Twelve thin signal cores, a bundle about 3.5 mm thick, leave a motor's cast rear cover through a drilled 7 mm hole. A plastic elbow is screwed over the hole. The joint must keep out dust and splashes (IP54), and the cores must not rub on the drilled edge when the cover is moved for service.

Let z = 0 be the cover's outer face and the hole's axis the origin. The metal round the hole is 3.8 to 5.1 mm thick, because the inside is curved.

The elbow's foot has corners at (-8.8, ±2.5), (-1.3, ±10), (1.6, ±10) and (8.5, ±5.8). Two bosses on it, 4 mm across at y = ±7.6, touch the cover and hold the foot 0.9 mm off.

It gets to about 100 °C there. Plan for 20,000 a year.

I press this in silicone, which stays elastic at 100 °C, as a plate with a tube on its underside. The plate seals the joint and the tube lines the hole.

The plate is 1.2 mm thick. The bosses leave it 0.9 mm, a squeeze of 25% that doesn't depend on the screws. Its outline is the foot's, 0.1 mm larger all round, and the bosses pass through two 4 mm holes. Only 0.5 mm of rubber is left outside those holes, so the sealing is done by the 2.1 mm between each of them and the cover's hole.

The tube is 6.9 mm outside, so it slips into the 7 mm hole, and its 0.8 mm wall leaves 5.3 mm for the bundle. It is 5.6 mm long, so that it stands at least 0.5 mm out of the hole all round. A tube of 4.8 mm would be too short: where the metal is 5.1 mm thick, it would end 0.3 mm inside the hole, and the cores could rub on the bare inner edge when the cover is moved.

CAD program (FreeCAD, mm):

```python
"""Exit gasket."""

import FreeCAD as App
import Part
from FreeCAD import Vector

COLLAR = 0.8
EXIT_COLLAR = 5.6  # stands out of the hole, where the metal is up to 5.1 thick
FOOT_STOP = 4  # a boss round each screw limits the gasket's squeeze
EXIT_GASKET = 1.2
EXIT_FOOT = [(-8.8, 2.5), (-1.3, 10), (1.6, 10), (8.5, 5.8)]
EXIT_SCREW_Y = 7.6
EXIT_HOLE = 7


def both_sides(half):
    """An outline from its half above the x axis, counter-clockwise."""
    return [(x, -y) for x, y in half] + half[::-1]


def foot(half, grow=0):
    """The plate of a cable exit."""
    points = [Vector(x, y, 0) for x, y in both_sides(half)]
    face = Part.Face(Part.makePolygon(points + points[:1]))
    # in and out again rounds the corners by 1.2
    return face.makeOffset2D(-1.2).makeOffset2D(1.2 + grow)


plate = foot(EXIT_FOOT, grow=0.1).extrude(Vector(0, 0, EXIT_GASKET))
collar = Part.makeCylinder(EXIT_HOLE / 2 - 0.05, EXIT_COLLAR, Vector(0, 0, -EXIT_COLLAR))
part = plate.fuse(collar)

bottom = -EXIT_COLLAR - 1
height = EXIT_COLLAR + EXIT_GASKET + 2
part = part.cut(Part.makeCylinder(EXIT_HOLE / 2 - 0.05 - COLLAR, height, Vector(0, 0, bottom)))
for y in (EXIT_SCREW_Y, -EXIT_SCREW_Y):
    part = part.cut(Part.makeCylinder(FOOT_STOP / 2, height, Vector(0, y, bottom)))

result = part.removeSplitter()
Part.show(result)
```
